A drone's landing leg must pull off by hand for packing, yet sit without play in use. This bracket holds it under the body; the craft has two, 400 a year.

Zero is where the strut's axis meets the underside of the 3 mm body plate, x outward. The plate has 4.3 mm holes at x = -21 and 30, y = ±17, for M4 screws from above. The strut is an 18 mm tube leaning out 30° from upright. Its end sits 12 mm along its axis, and a 5.1 mm hole crosses it, parallel to y, at 30 mm.

Two bought parts secure it: a 5 mm ball lock pin with a 30 mm grip and a 9 mm shoulder, and an M4 x 20 wing screw to take out the play. On a hard landing the middle of the skid, 410 mm down the strut, is pushed up with 200 N. Expect dust and grass.

At the plate, 200 N acts 205 mm out, which makes 41 N m. I therefore spread the screws with a flange of 63 x 44 mm, 7 mm thick and tapped M4, and blend the boss into it with 6.5 mm radii.

The boss leans 30° and is 24 mm wide. Its 18.1 mm bore holds the strut over 34 mm, from the seat at 12 mm to the mouth at 46 mm, and leaves about 3 mm of wall.

The pin's grip is longer than the boss is wide. Round pads of 9 mm bring the width to 29.5 mm, so the pin's balls lock with 0.5 mm to spare.

For the play, a 1 mm saw slit opens the boss along an ear on its inner side. The wing screw passes a clearance hole in one half and threads into the other, and pinches the bore on the strut.

Milling from 6061-T6 suits 400 a year; the bore needs a tilted setting, and the slit is sawn from the side, with the saw's arbor parallel to y.

The part in build123d (millimetres):

```python
"""Leg bracket."""

from math import cos, hypot, radians, sin, tan
from build123d import *

CLEAR = {2.5: 2.7, 3: 3.2, 4: 4.3}  # clearance holes
LEAD_IN = 0.4
EDGE_BREAK = 0.3
CLAMP_PLAY = 0.1
SLIT = 1
LEG_SPLAY = 30
LEG_D = 18
BRACKET_X, BRACKET_W, BRACKET_T, BRACKET_BLEND = (-27, 36), 44, 7, 6.5
BRACKET_SCREWS = [(x, y) for x in (-21, 30) for y in (-17, 17)]
BOSS_W, BOSS_SEAT, BOSS_MOUTH, BOSS_CROSS = 24, 12, 46, 30  # the width, then three places along the strut
BOSS_EAR, BOSS_EAR_FROM, BOSS_PINCH = 19.5, 31, (-14.5, -39.5)
BOSS_SAW_D, BOSS_SAW_AT = 50, (-31, -37)
LEG_PIN_HOLE = 5.1
LEG_PIN_GRIP = 30
LEG_PIN_SHOULDER = (9, 2)
PIN_PAD_W = LEG_PIN_GRIP - 0.5
DOWN = (Align.CENTER, Align.CENTER, Align.MAX)


def polar(r, angle, side=0):
    a = radians(angle)
    return r * cos(a) - side * sin(a), r * sin(a) + side * cos(a)


def corners(sketch, test):
    return [v for v in sketch.vertices() if test(v.X, v.Y)]


def rims(part, radius):
    return [e for e in part.edges().filter_by(GeomType.CIRCLE) if abs(e.radius - radius) < 1e-4]


def side_plane(y=0):
    """A plane across the lock pin's axis, with x outward and z up; its normal is -y."""
    return Plane.XZ.offset(-y)


def on_strut(across, along):
    """x and z in the bracket of a place given across and along the strut."""
    return polar(across, LEG_SPLAY, along)


def bracket_side():
    half, lean = BOSS_W / 2, tan(radians(LEG_SPLAY))
    reach = half / cos(radians(LEG_SPLAY))
    root, flank = ((BRACKET_T * lean + s * reach, -BRACKET_T) for s in (-1, 1))
    ear_root = on_strut(-half, BOSS_EAR - half - BOSS_EAR_FROM)
    with BuildSketch() as side:
        Polygon((BRACKET_X[0], 0), (BRACKET_X[0], -BRACKET_T), root, ear_root, on_strut(-BOSS_EAR, -BOSS_EAR_FROM), on_strut(-BOSS_EAR, -BOSS_MOUTH),
                on_strut(half, -BOSS_MOUTH), flank, (BRACKET_X[1], -BRACKET_T), (BRACKET_X[1], 0), align=None)
        fillet(corners(side, lambda x, z: any(hypot(x - p[0], z - p[1]) < 0.01 for p in (root, ear_root, flank))), BRACKET_BLEND)
    return side.sketch


BOSS_SAW = [on_strut(*BOSS_SAW_AT), on_strut(BOSS_SAW_AT[0], -BOSS_MOUTH - BOSS_SAW_D / 2)]

bore = (LEG_D + CLAMP_PLAY) / 2
with BuildPart() as bracket:
    extrude(side_plane() * bracket_side(), BOSS_W / 2, both=True)
    with Locations((BRACKET_X[0], 0, 0)):
        Box(BRACKET_X[1] - BRACKET_X[0], BRACKET_W, BRACKET_T, align=(Align.MIN, Align.CENTER, Align.MAX))
    with Locations(side_plane() * Pos(*on_strut(0, -BOSS_CROSS))):  # pads that make up the pin's grip
        Cylinder(LEG_PIN_SHOULDER[0] / 2, PIN_PAD_W)
        Hole(LEG_PIN_HOLE / 2)
    chamfer(rims(bracket, LEG_PIN_HOLE / 2), EDGE_BREAK)
    with Locations(Rot(0, -LEG_SPLAY, 0) * Pos(0, 0, -BOSS_SEAT)):
        Cylinder(bore, BOSS_MOUTH, align=DOWN, mode=Mode.SUBTRACT)
    chamfer(min(rims(bracket, bore), key=lambda e: e.arc_center.Z), LEAD_IN)
    with Locations(*BRACKET_SCREWS):
        Hole(4 / 2)
    for diameter, depth in ((4, BOSS_W), (CLEAR[4], BOSS_W / 2)):
        with BuildSketch(side_plane(-BOSS_W / 2)):
            with Locations(on_strut(*BOSS_PINCH)):
                Circle(diameter / 2)
        extrude(amount=-depth, mode=Mode.SUBTRACT)
    with BuildSketch(side_plane()):  # the slit ends in the saw's arc
        SlotCenterPoint(BOSS_SAW[1], BOSS_SAW[0], BOSS_SAW_D)
    extrude(amount=SLIT / 2, both=True, mode=Mode.SUBTRACT)

result = bracket.part
```
